- Joins a robot's forearm, levelling rod and tool drive.
- Datum: middle of the pivot axis; x ahead, y up, z to the far side.
- Forearm nose: 72 wide, radius 38. Two 25 × 47 × 15 taper bearings end at z = ±62, with Ø47 seals inside them. Caps on z = ±65 use four M5 on Ø59.
- Tool drive, from below at x = 119: Ø95 spigot, six M5 on Ø111, seat at y = −37. Its 60 mm square motor reaches y = 115; two Ø16 plugs leave toward +z at y = 45 and 89.
- Rod pin: Ø17 at (103, 171), face at z = 101, grip 36, force 4.4 kN, 12 in a crash.
- Ø30 buffers must be met at z = 53, 66 out on a ray at 194° from x, and at (69, 101), z = 60, by an edge rising at 84°.
- Tool bracket: two M5 at (64, −15) and (80, −15), z = 82. Earth screw: M5 at (49, −22), z = 82.
- Low weight matters. 400 a year.

Fork, ring and rod lug lie in different planes, and weight at the arm's end costs shoulder torque. One A356 sand casting joins them.

The fork's slot is 78 wide, 3 mm clear of the nose on each side. One Ø47 bore in each leg takes both bearing and seal. The ring is Ø128, bored Ø95 right through, so the finished drive goes in from below.

The horn that reaches up to the rod is 32 thick, is tied to the far pivot boss by a web, and has a boss out to z = 101. A 17 mm counterbore leaves the pin its 36 mm grip. I estimate 58 MPa at the horn's root against an as-cast yield of 85, still to be tested; a crash would exceed it. At 12 kN the root sees 158 MPa, about where as-cast A356 breaks. The casting is therefore heat-treated to T6, and machined only afterwards, as the quench warps it. T6 lifts its yield to about 165. That is only 4% above an estimate, so a T6 casting must also be tested at 12 kN.

A 72 × 26 window in the horn lets the motor's plugs out with 5 mm clear. A tail on the far leg meets one buffer, the horn's back edge the other.

CAD program (CadQuery, mm):

```python
"""Wrist cradle: a sand casting in A356, heat-treated to T6 before it is machined."""

from math import acos, atan2, cos, degrees, hypot, radians, sin, tan
import cadquery as cq

WRIST_PITCH = 29  # the nose-up tilt at which LEVER_ANGLE is counted; at work, and in this program, the wrist stands level
FLANGE_X = 119
LEVER, LEVER_ANGLE = 200, 92  # from the pivot axis to the rod pin; the angle counts from the rear, up and over, with the wrist tilted nose-up by WRIST_PITCH
ROD_Y = 120  # plane of the levelling rod, along z
DRAFT, BLEND = 1.2, 3  # of the castings
LEAD_IN = 0.8
PITCH = {5: 0.8}
DRILL_POINT = 140  # angle of drill points

OVERRUN = 2
WRIST_BUFFER_D = 30
WRIST_BUFFER_R = 66  # from the joint's axis to the middle of its face
WRIST_BUFFER_ANGLE = 163  # of its face, which lies on a radius
PIVOT_BEARING = (25, 47, 15)
ROD_BEARING = (17, 35, 10)
RING_R, RING_BOTTOM, RING_TOP, RING_BORE = 64, -37, -2, 95
FORK_R, FORK_GAP, FORK_Y, FORK_FACE, FORK_ROOT = 35, 39, 62, 65, 48
HORN_Y, HORN_R, CHEEK_Y, CHEEK_H = 50, 28, 26, 140
HORN_FAR, HORN_HEEL, HORN_FOOT = 82, (61, 22), (40, 158)  # the horn is 32 thick toward the rod, and runs down the ring's far flank
HORN_WEB = [(0, -24), (76, -24), (76, 60), (66, 60), (59, 24, 10), (0, 24)]  # it joins the horn to the far pivot boss
PIP, PIP_AT = (10, 4), (84, -8)  # diameter and height of the small boss on the near flank
TAIL_ANGLE = WRIST_BUFFER_ANGLE + WRIST_PITCH + OVERRUN  # the fork's tail meets the forearm's buffer 28 degrees before the levelling rod would point straight at the pivot axis
LUG_GAP, LUG_GRIP, NUT_ROOM = 19, 36, 34  # rod plane to a lug's face; the pin's length in it; counterbore


def polar(r, angle, x=0, y=0):
    return x + r * cos(radians(angle)), y + r * sin(radians(angle))


HORN = polar(LEVER, 180 - WRIST_PITCH - LEVER_ANGLE)  # the rod pin, as x and y from the pivot axis


def outline(*points):
    """A closed outline; a third number rounds that corner."""
    sketch = cq.Sketch().polygon([p[:2] for p in points + points[:1]])
    for x, y, radius in [p for p in points if len(p) == 3]:
        sketch = sketch.reset().vertices(cq.selectors.NearestToPointSelector((x, y, 0))).fillet(radius)
    return sketch.reset()


def tangent(centre, r, point, way):
    """Where a line from the point touches the circle."""
    dx, dy = point[0] - centre[0], point[1] - centre[1]
    return polar(r, degrees(atan2(dy, dx) + way * acos(r / hypot(dx, dy))), *centre)


def top(z):
    return cq.Workplane("XY", origin=(0, 0, z))


def seat(d, mouth, floor, lead_in=LEAD_IN):
    """Half the section of a bore from its mouth to its floor, with a lead-in."""
    way = 1 if mouth > floor else -1
    return [(0, mouth + way), (d / 2 + lead_in, mouth + way), (d / 2 + lead_in, mouth), (d / 2, mouth - way * lead_in), (d / 2, floor), (0, floor)]


def tapped(places, d, depth):
    """The metal that tapped holes take away; depth is that of the thread."""
    r, core = d / 2, (d - PITCH[d]) / 2
    drilled = depth + 3 * PITCH[d]
    tip = drilled + core / tan(radians(DRILL_POINT / 2))
    cutter = (
        cq.Workplane("XZ")
        .polyline([(0, 3), (r, 3), (r, -depth), (core, -depth), (core, -drilled), (0, -tip)])
        .close()
        .revolve(360, (0, 0, 0), (0, 1, 0))
        .val()
    )
    return places.eachpoint(lambda loc: cutter.moved(loc), True)


EARTH = 5  # each link has an earth screw of this size
NEAR_LUG_Y = ROD_Y - LUG_GAP
NOSE_PCD, PIVOT_CAP_PCD = 111, 59
BRACKET_HOLES = [(64, -15), (80, -15)]  # for the tool bracket
WRIST_EARTH_HOLE = (49, -22)
PLUG_WINDOW, PLUG_WINDOW_Y = (72, 26), 67  # centred on the motor's two plugs, 5 clear all round
TAIL_REACH = WRIST_BUFFER_R + WRIST_BUFFER_D / 2

# The casting
height = RING_TOP - RING_BOTTOM
ring = (
    cq.Workplane("XY", origin=(FLANGE_X, 0, 0))
    .placeSketch(outline((0, RING_BOTTOM), (RING_R, RING_BOTTOM), (RING_R, RING_TOP, 3), (0, RING_TOP + 2)))
    .revolve(360, (0, 0, 0), (0, 1, 0))
)
cheek = (
    cq.Workplane("XZ", origin=(FLANGE_X, -height / 2, 0))
    .circle(RING_R - 1)
    .circle(HORN_Y + 1)
    .extrude(-(CHEEK_H + height / 2))
    .intersect(
        top(CHEEK_Y)
        .polyline([(FLANGE_X + 15, -height / 2), (FLANGE_X + RING_R + 8, -height / 2), (FLANGE_X + 15, CHEEK_H - 10)])
        .close()
        .extrude(FORK_Y - CHEEK_Y)
    )
)
arm = (
    top(0)
    .polyline([(0, RING_BOTTOM + 3), (FLANGE_X, RING_BOTTOM + 3), (FLANGE_X, RING_TOP - 1), (0, RING_TOP + 3)])
    .close()
    .extrude(FORK_Y, taper=DRAFT)
    .mirror("XY", union=True)
)
pivot_boss = top(0).circle(FORK_R + 1).extrude(FORK_FACE, taper=DRAFT).mirror("XY", union=True)

horn_points = [HORN_HEEL, (HORN_FOOT[0], HORN_HEEL[1])] + [(x, RING_BOTTOM + 6) for x in HORN_FOOT]
leave = tangent(HORN, HORN_R - 2, horn_points[0], -1)
back = tangent(HORN, HORN_R - 2, horn_points[-1], 1)
horn = (
    top(HORN_Y)
    .polyline([leave, *horn_points, back])
    .tangentArcPoint(leave, relative=False)
    .close()
    .extrude(HORN_FAR - HORN_Y, taper=DRAFT)
    .faces(">Z")
    .edges()
    .fillet(2)
)
web = top(FORK_GAP).placeSketch(outline(*HORN_WEB)).extrude(FORK_Y + 1 - FORK_GAP, taper=DRAFT)
lug = (
    cq.Workplane("XY", origin=(HORN[0], HORN[1], HORN_Y - 2))
    .circle(HORN_R)
    .extrude(NEAR_LUG_Y - HORN_Y + 2, taper=DRAFT)
)
wrist = ring.union(cheek).union(arm).union(pivot_boss).union(horn).union(web).union(lug)

# The plug window, with both its rims rounded
length, width = PLUG_WINDOW
wrist = wrist.cut(
    cq.Workplane("XY", origin=(FLANGE_X, PLUG_WINDOW_Y, HORN_Y - 1))
    .slot2D(length, width, 90)
    .extrude(HORN_FAR - HORN_Y + 2)
)
wrist = (
    wrist.edges(
        cq.selectors.BoxSelector(
            (FLANGE_X - width / 2 - 1, PLUG_WINDOW_Y - length / 2 - 1, HORN_Y - 1),
            (FLANGE_X + width / 2 + 1, PLUG_WINDOW_Y + length / 2 + 1, HORN_FAR + 1),
            boundingbox=True,
        )
    )
    .edges("not |Z")
    .fillet(BLEND / 2)
)

# The fork
gap = (
    cq.Workplane("XY")
    .box(FORK_ROOT + FORK_R + 5, 2 * (FORK_R + 5), 2 * FORK_GAP)
    .edges("|Y and >X")
    .fillet(6)
    .translate(((FORK_ROOT - FORK_R - 5) / 2, 0, 0))
)
pip = (
    cq.Workplane("XY", origin=(PIP_AT[0], PIP_AT[1], 1 - FORK_Y))
    .circle(PIP[0] / 2)
    .extrude(-PIP[1] - 1, taper=5)
    .faces("<Z")
    .edges()
    .fillet(2)
)
tail = (
    top(FORK_GAP)
    .placeSketch(outline((0, 0), (TAIL_REACH, 0, 4), (TAIL_REACH, 12, 4), (FORK_R, 32, 20), (0, FORK_R)))
    .extrude(FORK_Y - FORK_GAP, taper=DRAFT)
    .rotate((0, 0, 0), (0, 0, 1), TAIL_ANGLE)
)
wrist = wrist.cut(gap).union(pip).union(tail)

# Bores
wrist = wrist.cut(
    cq.Workplane("XY", origin=(FLANGE_X, 0, 0))
    .polyline(seat(RING_BORE, RING_BOTTOM, RING_TOP + 4))
    .close()
    .revolve(360, (0, 0, 0), (0, 1, 0))
)
for way in (1, -1):
    wrist = wrist.cut(
        cq.Workplane("XZ")
        .polyline(seat(PIVOT_BEARING[1], way * FORK_FACE, 0))
        .close()
        .revolve(360, (0, 0, 0), (0, 1, 0))
    )
    face = cq.Workplane(cq.Plane(origin=(0, 0, way * FORK_FACE), xDir=(1, 0, 0), normal=(0, 0, way)))
    wrist = wrist.cut(tapped(face.polarArray(PIVOT_CAP_PCD / 2, 45, 360, 4), 5, 12))

# The reamed hole of the rod pin, entered from the nut's side
pin_depth = NEAR_LUG_Y - HORN_Y + 2
pin_face = cq.Workplane("XY", origin=(HORN[0], HORN[1], HORN_Y - 2))
wrist = wrist.cut(pin_face.circle(ROD_BEARING[0] / 2).extrude(pin_depth + 1))
wrist = wrist.cut(pin_face.circle(NUT_ROOM / 2).extrude(pin_depth - LUG_GRIP))

# Tapped holes
sole = cq.Workplane("XZ", origin=(FLANGE_X, RING_BOTTOM, 0))
wrist = wrist.cut(tapped(sole.polarArray(NOSE_PCD / 2, 0, 360, 6), 5, 13))
wrist = wrist.cut(tapped(top(HORN_FAR).pushPoints(BRACKET_HOLES), 5, 10))
wrist = wrist.cut(tapped(top(HORN_FAR).pushPoints([WRIST_EARTH_HOLE]), EARTH, 10))

result = wrist
```
